A three-phase choke lies flat on a power circuit board, and its wound copper must not touch the board. This part goes between them. Datum is the choke's axis; sizes in mm.

- The ring core is 50 outside and 32 inside. Three separate coils add 4.5 outside, above and below, and 6.3 in the bore.
- Six leads, 4 across, go straight down into the board on a radius of 27.25, at 54, 96, 174, 216, 294 and 336 degrees.
- Up to 418 V between the coils; about 50 A makes them hot.
- The coils are bonded to the part before the choke is put on the board, and the leads must stay in place until then.
- Silicone potting is poured on the board afterwards and rises 5 over it. It should fill the space under the choke without trapping air.
- A neighbouring component stands 33.5 from the axis.
- 2,000 a year.

This is an insulating washer that doubles as a jig for the leads. Aramid paper suits both jobs: it insulates, stands the heat of the copper and takes glue. At 1.5 mm it is stiff enough to keep six heavy wires upright, and it can still be die-cut in one stroke.

The disc is 63 mm across. That is 2 mm beyond the windings all round, so no turn can sag over the edge to the board, and it leaves 2 mm to the neighbour.

The lead holes are 4.4 mm, 0.4 over the wire, so the choke drops into the board without bending leads. Some 2 mm of paper remains outside each hole. The closest leads of two coils are 42 degrees apart, with 15 mm of paper between their holes.

A 10 mm hole in the middle lets the potting flow in and the air out.

CAD program (FreeCAD, mm):

```python
"""Mains choke base."""

import FreeCAD as App
import Part
from FreeCAD import Vector
from math import cos, radians, sin

MAINS_RING = (50, 32, 20, 4.5)
MAINS_SECTORS = (135, 255, 15)
MAINS_LEADS = (-39, 39)
CHOKE_LEAD_D, CHOKE_BASE_T, LEAD_PLAY = 4, 1.5, 0.4


def polar(r, angle, middle=(0, 0)):
    return Vector(middle[0] + r * cos(radians(angle)), middle[1] + r * sin(radians(angle)), 0)


def ring_leads(ring, angles, middle=(0, 0)):
    return [polar((ring[0] + ring[3]) / 2, angle, middle) for angle in angles]


MAINS_ANGLES = [sector + lead for sector in MAINS_SECTORS for lead in MAINS_LEADS]
ring = MAINS_RING
leads = MAINS_ANGLES

base = Part.makeCylinder(ring[0] / 2 + ring[3] + 2, CHOKE_BASE_T)
holes = [Part.makeCylinder(5, CHOKE_BASE_T)]  # lets the potting in
for point in ring_leads(ring, leads):
    holes.append(Part.makeCylinder((CHOKE_LEAD_D + LEAD_PLAY) / 2, CHOKE_BASE_T, point))

result = base.cut(holes)
Part.show(result)
```
